A syringe needle, 0.72 mm in diameter, has to travel through a valve's shaft to a soft PTFE sleeve that seals round it. This part leads it there without a joint where sample could collect.

Measure from the sleeve's end face toward the syringe. The sleeve's seat, bore 1.65 mm, surrounds the first 0.7 mm. A collar will be swaged on from 2.2 to 4.7 mm, and a spring of 1.7 mm bore lies behind it, up to 21.7 mm. The shaft's bore is then 2 mm wide up to 39 mm. A PEEK guide grips the end in a 1.55 mm socket, from 40 mm to its floor at 43 mm.

The spring presses the part on the sleeve with 12 N, and a user may add 30 N by pushing the guide. It meets solvents and buffers, pH 2 to 9. Yearly need: 1,000.

Drawn 316 tube, 1.6 mm outside and 0.8 mm inside, does the whole job in one length of 43 mm. It resists the liquids and needs only cutting square and countersinking.

The outside leaves 0.05 mm in the sleeve's seat and the same as interference in the guide's socket. It also passes through the spring. The bore gives the needle 0.08 mm of play.

The wall is 0.4 mm. The square end presses the sleeve evenly. As a column with pinned ends the tube would buckle near 310 N, far above the 30 N push.

At the guide's end a 90° countersink opens the bore to 1.1 mm. A needle tip that comes in slightly off centre slides on instead of catching the edge.

CAD program (FreeCAD, mm):

```python
"""Needle tube.

z = 0 is the countersunk end, on the floor of the guide's socket; z runs toward the sleeve, whose end face lies at z = 43.
"""

import FreeCAD as App
import Part
from FreeCAD import Vector

BODY_L = 22.5
STOP_L = 9.5
RING_L = 12
NOSE_L = 3.5
FACE_T = 3
HOLDER_L = 2
SEAL_T = 3.2
STEM_L = 35.5
HEAD_L = 6.5
STEP_L = 4.8
NEEDLE_BORE = 0.8
TUBE_D = 1.6
TUBE_MOUTH = 1.1
SEAT_L = 2.2
SLEEVE_L = 1.5
GUIDE_L = 8
SOCKET_L = 3
GUIDE_TRAVEL = 0.5
RING_Z = BODY_L + STOP_L
STATOR_Z = RING_Z + RING_L
HOLDER_Z = STATOR_Z - NOSE_L - HOLDER_L
FACE_Z = HOLDER_Z - FACE_T
SEAL_Z = FACE_Z - SEAL_T
HEAD_Z = SEAL_Z - STEP_L - HEAD_L
GUIDE_Z = HEAD_Z - STEM_L - GUIDE_TRAVEL
TUBE_Z = GUIDE_Z + GUIDE_L - SOCKET_L
SLEEVE_Z = SEAL_Z + SEAT_L - SLEEVE_L
TUBE_L = SLEEVE_Z - TUBE_Z

tube = Part.makeCylinder(TUBE_D / 2, TUBE_L)
tube = tube.cut(Part.makeCylinder(NEEDLE_BORE / 2, TUBE_L + 2, Vector(0, 0, -1)))
# 90 degree countersink: as deep as its radius
tube = tube.cut(Part.makeCone(TUBE_MOUTH / 2, 0, TUBE_MOUTH / 2))

result = tube
Part.show(result)
```
